In the forearm of a rover's light arm, the elbow's servo holder has to be joined to the U-shaped bracket that leads on to the wrist.

Datum: elbow axis at x = 0, z = 0; x along the forearm; y along the axis, with the arm's middle at y = 0.

- Servo holder: flat underside at z -16, with M3 holes at x 10.1 and 24.1, y 0, and an 8 mm hole between them.
- U bracket: its web's face is at x 44, square to x, 55 along y and 25 along z, with its middle at y 0, z 0. Four M3 holes on a 14 circle round an 8 mm hole, centred on y 0, z 0.
- Load: pushing a soil probe bends the joint with 1.5 N m about y; the arm's weight bends it the other way with 0.9 N m.
- Keep it light, since the shoulder carries it. Ten a year.

Two faces at right angles, one under the servo holder and one against the web, call for a single bend. It is laser-cut from 2 mm 5052 and folded once; ten a year need nothing more.

The bracket is 24 mm wide, well within the web's 55, and its upright leg ends at z 12, just within the web's edge at 12.5. The weakest sections that carry the whole moment run through a screw hole, where 20.8 mm remains. There 1.5 N m gives 1500 / (20.8 x 2² / 6) = 108 MPa, against about 190 at yield. The arm's weight gives 65. So 2 mm is enough for the stated load, with a factor of 1.8. It isn't enough for a stalled 4.4 N m servo against a blocked hand, which would bend it; that is the price of a light forearm.

Both legs carry the full pattern, four 3.2 holes round an 8 mm eye, though the servo holder uses only two of its four. The free ends are rounded by 11 mm, which takes off the idle corners.

The part in CadQuery (millimetres):

```python
"""L bracket."""

import cadquery as cq

SHEET = 2
SERVO_AX = 10.1
HORN_PCD = 14
KIT_HOLE, KIT_EYE = 3.2, 8
CRADLE_WALL = 16
ELBOW_L, L_W = 44, 24

HORN_R = HORN_PCD / 2
L_PATTERN = SERVO_AX + HORN_R

z = -CRADLE_WALL - SHEET

# The sheet is bent with one thickness as inside radius.
bracket = (
    cq.Workplane("XZ")
    .moveTo(L_PATTERN - L_W / 2, z)
    .lineTo(ELBOW_L - 2 * SHEET, z)
    .tangentArcPoint((ELBOW_L, z + 2 * SHEET), relative=False)
    .lineTo(ELBOW_L, L_W / 2)
    .lineTo(ELBOW_L - SHEET, L_W / 2)
    .lineTo(ELBOW_L - SHEET, z + 2 * SHEET)
    .tangentArcPoint((ELBOW_L - 2 * SHEET, z + SHEET), relative=False)
    .lineTo(L_PATTERN - L_W / 2, z + SHEET)
    .close()
    .extrude(L_W / 2, both=True)
    .edges("(|Z and <X) or (|X and >Z)")
    .fillet(L_W / 2 - 1)
)

bracket = (
    bracket.faces("<Z")
    .workplane(origin=(L_PATTERN, 0, 0))
    .hole(KIT_EYE)
    .polarArray(HORN_R, 0, 360, 4)
    .hole(KIT_HOLE)
)
bracket = (
    bracket.faces(">X")
    .workplane(origin=(0, 0, 0))
    .hole(KIT_EYE)
    .polarArray(HORN_R, 0, 360, 4)
    .hole(KIT_HOLE)
)

result = bracket
```
